A welding robot stands on a pedestal so that it can work over its tables. This part is the upright between the pedestal's floor plate and top plate. 200 are needed a year.

- The floor plate is 500 mm square and 12 mm thick; the top plate is 18 mm thick. Over both, the pedestal is 600 mm high.
- Four ribs, 10 mm thick, are welded to its sides. They are 120 mm wide at the foot and 72 mm at the head, and must end within 200 mm of the axis at the head.
- The robot puts up to 2 kN m of bending on the top, in any direction, and 1.2 kN m of twist.
- The top may tilt by no more than 0.2 mm in a metre.
- Indoors, with welding spatter.

Tilt decides this part, not strength. The bending can come from any side and there is twist as well, so I take a closed square section, which is equally stiff about both axes and offers flat faces for the ribs.

The ribs leave 2 x (200 − 72) = 256 mm for the width. The standard 250 x 250 x 6 tube in S235 fits. Its second moment is about 5.7 x 10⁷ mm⁴, so 2 kN m over its length tilts the top by 2 x 10⁶ x 570 / (206,000 x 5.7 x 10⁷) = 0.097 mm in a metre. Bending stress is only about 4 MPa.

The length is 600 − 12 − 18 = 570 mm. Two square saw cuts make the part. It needs no holes.

CAD program (build123d, mm):

```python
"""Pedestal column."""

import math
from functools import cache
from build123d import *

PEDESTAL_H = 600
DRAFT = 1.2
PITCH = {3: 0.5, 4: 0.7, 5: 0.8, 6: 1, 8: 1.25, 10: 1.5, 12: 1.75, 16: 2}
X = Vector(1, 0, 0)
Y = Vector(0, 1, 0)
SIDES = (-1, 1)


def plane(origin, way):
    """The plane at origin that looks along way; its x is the product's x where it can be, else y."""
    way = Vector(way).normalized()
    return Plane(origin, x_dir=Y if abs(way.X) > 0.99 else X - way * way.X, z_dir=way)


def contour(circles, inset=0.0):
    """The outline that runs anticlockwise round circles (u, v, r), as a belt does; a negative r is a hollow bend."""
    circles = [(u, v, r - inset) for u, v, r in circles]
    ways = [math.atan2(b[1] - a[1], b[0] - a[0]) - math.asin((b[2] - a[2]) / math.dist(a[:2], b[:2])) for a, b in zip(circles, circles[1:] + circles[:1])]
    touch = lambda c, way: (c[0] + c[2] * math.sin(way), c[1] - c[2] * math.cos(way))
    edges = []
    for k, c in enumerate(circles):
        turn = (ways[k] - ways[k - 1]) % math.tau - math.tau * (c[2] < 0)
        if c[2]:
            edges.append(Edge.make_three_point_arc(touch(c, ways[k - 1]), touch(c, ways[k - 1] + turn / 2), touch(c, ways[k])))
        edges.append(Edge.make_line(touch(c, ways[k]), touch(circles[(k + 1) % len(circles)], ways[k])))
    return Wire(edges)


def corners(u0, u1, v0, v1, r):
    """The circles of a rounded rectangle."""
    return [(u0 + r, v0 + r, r), (u1 - r, v0 + r, r), (u1 - r, v1 - r, r), (u0 + r, v1 - r, r)]


def slab(circles, low, high, parting=None, edge=(0, 0), inset=0.0, on=Plane.XZ):
    """A contour, or one circle, from low to high along on's normal (y, for Plane.XZ), drafted away from its parting and rounded at its two ends."""
    sign = -1 if on == Plane.XZ else 1
    levels = [low, high] if parting is None or not low < parting < high else [low, parting, high]
    wires = []
    for level in levels:
        less = inset + (0 if parting is None else abs(level - parting) * math.tan(math.radians(DRAFT)))
        wire = contour(circles, less) if len(circles) > 1 else Wire.make_circle(circles[0][2] - less).moved(Pos(*circles[0][:2]))
        wires.append(wire.moved(on.offset(sign * level).location))
    solid = Solid.make_loft(wires, ruled=True)
    for radius, end in zip(edge, (0, -1)):
        if radius:
            solid = solid.fillet(radius, solid.faces().sort_by(Axis(on.origin, on.z_dir * sign))[end].edges())
    return solid


def spun(profile, on=Plane.XY):
    """A closed profile of (r, z) or (r, z, corner radius), revolved about on's normal."""
    face = Face(Wire.make_polygon([(p[0], 0, p[1]) for p in profile]))
    for p in profile:
        if len(p) > 2:
            face = face.fillet_2d(p[2], [face.vertices().sort_by_distance((p[0], 0, p[1]))[0]])
    return Solid.revolve(face, 360, Axis.Z).moved(on.location)


LEAD_IN, SINK = 0.5, 2.85
RING_LEAD, RING_LEAD_ANGLE = 1, 20  # ISO 3601-2: the mouth is wider than the free ring


def cutter(cut):
    """What a feature takes away, under the plane z = 0, or over it for a face."""
    if cut.kind == "face":
        return Solid.make_box(*cut.size, cut.depth).moved(Pos(-cut.size[0] / 2, -cut.size[1] / 2))
    if cut.kind == "pocket":
        u, v, r = cut.size
        return slab(corners(-u / 2, u / 2, -v / 2, v / 2, r), -cut.depth, 0, on=Plane.XY)
    if cut.kind == "keyseat":
        u, v = cut.size
        return slab([(0, side * (v - u) / 2, u / 2) for side in SIDES], -cut.depth, 0, on=Plane.XY)
    r, floor = cut.size / 2, -cut.depth
    bevel = {"seat": LEAD_IN, "sink": SINK}.get(cut.kind)
    mouth = [(r + bevel, 0), (r, -bevel)] if bevel else [(r, 0)]
    if cut.kind == "gland":
        mouth = [(r + RING_LEAD * math.tan(math.radians(RING_LEAD_ANGLE)), 0), (r, -RING_LEAD)]
    if cut.kind == "tap" and not cut.through:
        core, end = r - PITCH[cut.size] / 2, floor - 3 * PITCH[cut.size]
        return spun([(0, 0), *mouth, (r, floor), (core, floor), (core, end), (0, end)])
    return spun([(0, 0), *mouth, (r, floor), (0, floor)])


def machine(cuts):
    """Takes the features off the part that is being built, in the order given."""
    for cut in cuts.values():
        tool = cutter(cut)
        add([tool.moved(plane(spot, cut.way).location) for spot in cut.spots], mode=Mode.SUBTRACT, clean=False)


def box_tube(tube, length, cuts={}, mitred=False):
    """Hollow section (w, h, wall, corner) about z; if mitred, the side at +x is the long one."""
    w, h, wall, corner = tube
    with BuildPart() as piece:
        with BuildSketch():
            RectangleRounded(w, h, corner)
            RectangleRounded(w - 2 * wall, h - 2 * wall, corner - wall, mode=Mode.SUBTRACT)
        extrude(amount=length / 2, both=True)
        for side in SIDES * mitred:
            split(bisect_by=Plane((0, 0, side * (length - w) / 2), z_dir=(1, 0, -side)))
        machine(cuts)
    return piece.part


FLOOR_T = 12
TOP_T = 18
COLUMN = (250, 250, 6, 12)
PEDESTAL_L = PEDESTAL_H - FLOOR_T - TOP_T


@cache
def make_pedestal_column():
    return box_tube(COLUMN, PEDESTAL_L)


result = make_pedestal_column()
```
